Background: a horizontal belt axis lies on its side across a paint gantry, with its open face to the back. It needs a long cover over belt and rail, while a slider runs past underneath and round both edges. 40 a year.

Requirements, with z out from the axis's mounting face and y from its centre plane:
- Length 2,040, between two end caps. Each has M5 screws at y ±27.5, z 73.5.
- It rests at z 67 on the pulley housings, over the last 70 mm at each end. In the 1,900 between there is no support.
- The slider's floor passes at z 65, its two ears at y ±34 and beyond, and the plate they carry at z 84.
- Two buffer stops, one near each end, stand beside it at y -33, up to z 76.
- Gravity acts along y. The gantry carries the whole axis along z, and brakes it from 750 mm/s in as little as 45 ms. There is no other load.
- It must come off with a hex key and stand overspray.

The cover hangs between its ends and must stay inside a narrow slot in the slider. An extrusion in 6063-T6 gives a straight 2 m length, with ribs thick enough to take the end screws directly; folded sheet would need nuts added.

The section is 64 wide, from z 67 to 80: a 3 mm web between two ribs 9 mm wide. That leaves 2 mm to the slider's floor and to each ear, 1 mm to the stops, and 4 mm to the plate outside. The ribs have M5 threads 16 deep at both ends.

Gravity acts across the width, where the section is stiff: at about 1 kg/m it sags 5wL⁴/384EI = 0.12 mm. The other way it is soft. A 10 N push in the middle bends it nearly 4 mm, onto the slider, so nobody should lean on it.

The gantry's braking also acts the soft way. 750 mm/s in 45 ms is 17 m/s², or 17 N/m: 5wL⁴/384EI = 7.5 mm if the ends can tilt, and a fifth of that, 1.5 mm, if they are held fast. So sudden a load can double the bend, to 3 mm even with fast ends, against a gap of 2 mm: without tape, the cover would strike the slider's bare metal, and with looser ends the plate's too. The designers of the slider and the plate are therefore asked for glide tape where these face the ribs: 0.5 mm UHMW polyethylene, in strips 10 mm wide at y ±27.5, along the slider's whole floor and right across the plate. The cover then lands on plastic and slides. At rest it clears the tape by 1.5 mm on the slider and 3.5 mm on the plate.

CAD program (build123d, mm):

```python
"""X cover."""

from build123d import *

PITCH = {3: 0.5, 4: 0.7, 5: 0.8, 6: 1, 8: 1.25, 10: 1.5, 12: 1.75, 16: 2}  # ISO metric coarse
TAP_DRILL = {3: 2.5, 4: 3.3, 5: 4.2, 6: 5, 8: 6.8, 10: 8.5, 12: 10.2, 16: 14}
MODULE_W = 64
MODULE_H = 80
MODULE_INSIDE = 47
COVER_Z = 67
PORT_Y = 27.5
COVER_PORT_Z = 73.5
CHEEK_L = 70
Y_START = 245
Y_LENGTH = 1500
Y_RAIL = 1260
BRIDGE_Y, Y_RANGE = 825, (-410, 590)  # stroke
Y_HOLDS = (40, 400, 900, 1450)
X_START, X_LENGTH, X_RAIL = -930, 1900, 1620
SLIDER_X, X_RANGE = 160, (-805, 565)  # stroke
CLEAT_X = {-1: -895, 1: 925}
CLEAT_PITCH = 30
X_HOLDS = tuple(x - X_START + d * CLEAT_PITCH / 2 for x in CLEAT_X.values() for d in (-1, 1))
RIGHT = (1, 0, 0)
LEFT = (-1, 0, 0)
BACK = (0, 1, 0)
UP = (0, 0, 1)
DOWN = (0, 0, -1)
ADD, CUT = Mode.ADD, Mode.SUBTRACT
ON_BASE = (Align.CENTER, Align.CENTER, Align.MIN)


def at(origin=(0, 0, 0), z=UP, x=None):
    """A place: its origin, and where its z and x axes point."""
    return Plane(origin, x_dir=x or (BACK if abs(z[0]) > 0.99 else RIGHT), z_dir=z).location


def rod(d, length, points=((0, 0, 0),), way=UP, mode=ADD):
    with Locations(*(at(p, way) for p in points)):
        Cylinder(d / 2, length, align=ON_BASE, mode=mode)


def drill(d, depth, points, way=DOWN):
    rod(d, depth, points, way, CUT)


def cone(d0, d1, length, points, way, mode=CUT):
    with Locations(*(at(p, way) for p in points)):
        Cone(d0 / 2, d1 / 2, length, align=ON_BASE, mode=mode)


def blind(d, depth, points, way=DOWN):
    """A hole that ends in the drill's point."""
    drill(d, depth, points, way)
    cone(d, 0, 0.3 * d, [Vector(p) + Vector(way) * depth for p in points], way)


def tap(m, depth, points, way=DOWN):
    """A blind thread, drilled three pitches deeper."""
    blind(TAP_DRILL[m], depth + 3 * PITCH[m], points, way)
    drill(m, depth, points, way)


def outline(points, radius=0, plane=Plane.XY):
    with BuildSketch(plane) as shape:
        with BuildLine():
            Polyline(*points, close=True)
        make_face()
        if radius:
            fillet(shape.vertices(), radius)
    return shape.sketch


MODULES = {"Y": (Y_LENGTH, BRIDGE_Y - Y_START, Y_RANGE, Y_RAIL, Y_HOLDS), "X": (X_LENGTH, SLIDER_X - X_START, X_RANGE, X_RAIL, X_HOLDS)}


def cover_section():
    w, i = MODULE_W / 2, MODULE_INSIDE / 2 - 0.5
    half = [(i - 3, MODULE_H - 3), (i, MODULE_H - 6), (i, COVER_Z), (w, COVER_Z), (w, MODULE_H - 1), (w - 1, MODULE_H)]
    return half + [(-y, z) for y, z in half[::-1]]


axis = "X"

length = MODULES[axis][0] + 2 * CHEEK_L
with BuildPart() as cover:
    extrude(outline(cover_section(), plane=Plane.YZ), length, dir=RIGHT)
    for x, way in ((0, RIGHT), (length, LEFT)):
        tap(5, 16, [(x, y, COVER_PORT_Z) for y in (-PORT_Y, PORT_Y)], way)

result = cover.part
```
